We need 1,500 a year of the front skin for the keypad and display of a laboratory washer, which is wiped with dilute bleach and must let no liquid through. From the panel's datum point, x to the right and y up the slope, it lies in a recess of at least 119.5 x 66.5 mm centred on (58.5, 49.5), on a spacer 0.6 mm plus its own thickness below the panel; the display shows through 82 x 30 mm centred on (48.3, 56). Six keys stand at y 29, from x 104.3 leftward at 18 mm pitch, and two more at (104.3, 47) and (104.3, 65); under each a pad 14 mm square and 0.3 mm thick is fixed to the skin and must rest 0.3 mm above a switch that is level with the spacer's top.

Wiping with bleach rules out separate buttons, so keys and display share one closed sheet. Clear polyester film, 0.3 mm thick, bends under a finger and shows the display without a cut-out.

The keys are embossed hot over a plate, and the film is then trimmed to 119 x 66 mm, which leaves at least 0.25 mm all round in the recess. Each hollow is 0.6 mm deep: 0.3 mm for the pad and 0.3 mm of travel. The raised tops then end flush with the panel, so nothing catches a cloth.

At its mouth a hollow is 14.8 mm square, and its sides lean 30 degrees so that the film draws evenly and comes off the plate. At the ceiling 14.1 mm remain, which just centres the pad.

CAD program (FreeCAD, mm):

```python
"""Overlay. One closed film over keys and display, which can be wiped down.
x and y run from the panel's datum point; z = 0 is the film's underside, 0.9 mm below the panel."""

from math import radians, tan
import FreeCAD as App
import Part
from FreeCAD import Vector

KEYPAD_AT = (58.5, 49.5)
KEYPAD_SIZE = (119, 66)
KEYPAD_R = 0.8
KEY, KEY_R, KEY_PITCH, KEY_CORNER = 14, 1.5, 18, (104.3, 29)
KEYS = [(KEY_CORNER[0] - KEY_PITCH * k, KEY_CORNER[1]) for k in range(6)] + [(KEY_CORNER[0], KEY_CORNER[1] + KEY_PITCH * k) for k in (1, 2)]
OVERLAY_T = 0.3
EMBOSS_H, EMBOSS_DRAFT, KEY_PLAY = 0.6, 30, 0.4


def centred(centre, size, r, grow=0, z=0):
    """The outline of a rectangle with corner radius r, at height z."""
    (u, v), (a, b) = centre, (size[0] / 2 + grow, size[1] / 2 + grow)
    u0, u1, v0, v1 = u - a, u + a, v - b, v + b
    up = Vector(0, 0, 1)
    return Part.Wire([
        Part.makeLine(Vector(u0 + r, v0, z), Vector(u1 - r, v0, z)),
        Part.makeCircle(r, Vector(u1 - r, v0 + r, z), up, 270, 360),
        Part.makeLine(Vector(u1, v0 + r, z), Vector(u1, v1 - r, z)),
        Part.makeCircle(r, Vector(u1 - r, v1 - r, z), up, 0, 90),
        Part.makeLine(Vector(u1 - r, v1, z), Vector(u0 + r, v1, z)),
        Part.makeCircle(r, Vector(u0 + r, v1 - r, z), up, 90, 180),
        Part.makeLine(Vector(u0, v1 - r, z), Vector(u0, v0 + r, z)),
        Part.makeCircle(r, Vector(u0 + r, v0 + r, z), up, 180, 270),
    ])


def embosses(skin):
    """The raised keys of the film: their hollows, or with skin = OVERLAY_T their outsides."""
    grow = KEY_PLAY + skin * tan(radians(45 - EMBOSS_DRAFT / 2))
    top_grow = grow - EMBOSS_H * tan(radians(EMBOSS_DRAFT))
    keys = []
    for key in KEYS:
        bottom = centred(key, (KEY, KEY), KEY_R + grow, grow, skin)
        top = centred(key, (KEY, KEY), KEY_R + top_grow, top_grow, skin + EMBOSS_H)
        keys.append(Part.makeLoft([bottom, top], True, True))
    return keys


overlay = Part.Face(centred(KEYPAD_AT, KEYPAD_SIZE, KEYPAD_R)).extrude(Vector(0, 0, OVERLAY_T))
overlay = overlay.fuse(embosses(OVERLAY_T)).removeSplitter()
overlay = overlay.cut(embosses(0)).removeSplitter()

result = overlay
Part.show(result)
```
